An outdoor instrument stands on three levelling rams, each on a swivel ball in an open-topped pad. Dew and rain must not drip into that pad, so each ram needs a cover. Let z = 0 be the pad's top, which is 42 mm across; lower down the pad widens to 56 mm. The ball's M6 stud points up, and the seat of its 11 mm hexagon lies at z = 4. The stud stands 16 mm above that seat. The stud screws into the ram's flat lower end, 18 mm across. A fixed housing, 30 mm across, comes down as low as z = 23 above the piece. The ram tilts by up to 2 degrees and presses down with up to 700 N. Six covers are needed a year.

Since the stud has to enter the ram anyway, I clamp the cover between the two. No other fastener is needed. Its 7 mm floor then carries the ram's load: 700 N on the 71 mm² under the hexagon is 10 MPa, which is easy for 6061. It leaves 9 mm of the stud for the ram's thread, 1.5 times the diameter.

The disc is 98 mm across and overhangs the pad's widest part by 21 mm all round, so drips land outside it. It stays 4 mm above the pad's top. A tilt of 2 degrees takes less than 1 mm of that at the top's edge.

At 18 mm high, it still clears the housing by 1 mm at the end of the stroke. The ram's end sits 11 mm deep in a close bore, which keeps the disc square. It is turned from bar with the bore cut in the same job, and left solid.

The part in CadQuery (millimetres):

```python
"""Dew shield. Its underside lies on z = 0 here, which is z = 4 in the brief."""

import cadquery as cq

CLEAR = {2.5: 2.9, 3: 3.4, 4: 4.5, 5: 5.5, 6: 6.6, 8: 9}
EDGE = 0.5
SHIELD_D = 98
SHIELD_H = 18
SHIELD_FLOOR = 7
RAM_D = 18

result = (
    cq.Workplane("XY")
    .circle(SHIELD_D / 2)
    .extrude(SHIELD_H)
    .faces("<Z or >Z")
    .edges()
    .chamfer(1)
    .faces(">Z")
    .workplane()
    .cboreHole(CLEAR[6], RAM_D, SHIELD_H - SHIELD_FLOOR)
    .faces(">Z")
    .edges(cq.selectors.RadiusNthSelector(0))
    .chamfer(EDGE)
)
```
